A belt in a robot's forearm drives a mitre gear inside the wrist. This shaft joins pulley and gear.

Distances run outward from the gears' common apex.
- Mitre gear: bore 8 mm, hub end at 21, M3 set screw at 17.5.
- Two ball bearings with a 10 mm bore, at 24.5 to 29.5 and 44 to 49. Their inner rings must be tight on the shaft.
- Grease seal, lip for a 10 mm shaft, at 30 to 33.
- Loose spacer, 8.2 mm bore, from 49 to 56. It presses on the outer bearing's inner ring.
- Pulley: bore 8 mm, from 56 to 65, M3 set screw at 60.5.
- The mating gear's shaft, 8 mm thick, comes square to this one to 9 mm from the apex.
- Torque at most about 0.7 N m, speed up to 4,400 rpm, belt pull about 60 N.
- Quantity: 1,000 a year.

The load is small: 0.7 N m twists an 8 mm shaft to 7 MPa, and the belt's 60 N bends it to 14 MPa at the step beside the outer bearing. The seal matters more. At 4,400 rpm its lip rubs at 2.3 m/s and would wear a groove into soft steel.

So the shaft is turned from C45, and the 10 mm journal is induction hardened and then plunge ground. One ground length, from 24.5 to 48.8, serves both bearings and the seal. Its 10.004 mm makes the inner rings tight. It ends 0.2 mm inside the outer bearing's face, so the spacer bears on the inner ring and not on the shaft.

A 12 mm collar from 21 to 24.5 sets the gear on one side and the inner bearing on the other. Both ends are 7.99 mm and slip into gear and pulley. A flat 0.5 mm deep under each set screw keeps its burr from jamming the bore.

CAD program (FreeCAD, mm):

```python
"""Cross shaft."""

import math
import FreeCAD as App
import Part
from FreeCAD import Vector

STOCK = 3
WRIST_BELT_AT = 60.5
MITRE_BACK = 21
PX = Vector(1, 0, 0)
PZ = Vector(0, 0, 1)


def flat(centre, size, high=2 * STOCK):
    """The cutter of a machined face across x; size: along y and z."""
    x, y, z = centre
    width, length = size
    return Part.makeBox(high, width, length, Vector(x, y - width / 2, z - length / 2))


def chamfered(corners):
    """The points of an outline whose corners (a, b, chamfer) may be broken."""
    points = []
    for k, (a, b, *size) in enumerate(corners):
        if not size:
            points.append((a, b))
            continue
        for other in (corners[k - 1], corners[(k + 1) % len(corners)]):
            share = size[0] / math.dist((a, b), other[:2])
            points.append((a + (other[0] - a) * share, b + (other[1] - b) * share))
    return points


def half_section(corners):
    """The face of a turned shape, from (radius, z, chamfer)."""
    points = [Vector(r, 0, z) for r, z in chamfered(corners)]
    return Part.Face(Part.makePolygon(points + points[:1]))


CROSS_SHAFT = [(0, 9), (3.995, 9, 0.4), (3.995, MITRE_BACK), (6, MITRE_BACK), (6, 24.5), (5.002, 24.5), (5.002, 48.8, 0.4), (3.995, 48.8), (3.995, 65, 0.4), (0, 65)]
CROSS_SHAFT_CUTS = {"gear flat": flat((3.5, 0, 17.5), (8, 5)), "pulley flat": flat((3.5, 0, WRIST_BELT_AT), (8, 5))}

shaft = half_section(CROSS_SHAFT).revolve(Vector(0, 0, 0), PZ, 360)
for cutter in CROSS_SHAFT_CUTS.values():
    shaft = shaft.cut(cutter)

result = shaft
Part.show(result)
```
